Two identical rails run lengthwise under a table that receives hot castings. Please design the rail.

Measure from the table's middle. The top is 600 mm long, with side rims whose inner faces are at ±298 mm; its rim hangs 50 mm below the underside and should hide the rail. Two cross members, 40 mm square, butt against the rail at ±202 mm, flush with its top and bottom. The front rail rests on two legs at the same ±202 mm. The rear one has no legs and is held by a column face reaching from -124 to -4 mm.

Allow for somebody leaning with 500 N on the rear rail's free end. All joints are welded. We need 80 a year.

The rear rail decides the section, because no leg stands under it. I use S235 square tube, 40 x 40 x 2, sawn to length. It matches the cross members' height, so all four pieces carry the table in one plane, and the rim hides it with 10 mm to spare.

Length is 560 mm. That leaves 18 mm to the rim at each end and carries the rail well past the cross members and legs. From the column's edge to the far end is 284 mm, so 500 N makes 142 N m. With a section modulus of 3,470 mm³ the bending stress is about 41 MPa even without the cross members' help, low for this steel.

No holes are needed, since everything is welded to it. Both ends have their edges broken by 0.3 mm, as hands reach under the table.

The model, in FreeCAD:

```python
"""Long bearer."""

import FreeCAD as App
import Part
from FreeCAD import Vector

EDGE_BREAK = 0.3  # on cut edges that a hand meets
BEARER_WALL = 2
BEARER = 40
BEARER_L = 560


def prism(start, end, width, height, radius):
    """A bar along x with rounded long edges."""
    bar = Part.makeBox(end - start, width, height, Vector(start, -width / 2, -height / 2))
    middle = (start + end) / 2
    return bar.makeFillet(radius, [e for e in bar.Edges if abs(e.CenterOfMass.x - middle) < 1e-3])


def tube(start, end, width, height, wall, radius=None):
    radius = radius or 2 * wall
    outer = prism(start, end, width, height, radius)
    inner = prism(start, end, width - 2 * wall, height - 2 * wall, radius - wall)
    return outer.cut(inner)


def break_outline(part, start, end):
    """Chamfers both ends of a tube along its outline and the windows that it has so far."""
    edges = [e for e in part.Edges if min(abs(e.CenterOfMass.x - start), abs(e.CenterOfMass.x - end)) < 1e-3]
    return part.makeChamfer(EDGE_BREAK, edges)


part = tube(-BEARER_L / 2, BEARER_L / 2, BEARER, BEARER, BEARER_WALL)
part = break_outline(part, -BEARER_L / 2, BEARER_L / 2)

result = part
Part.show(result)
```
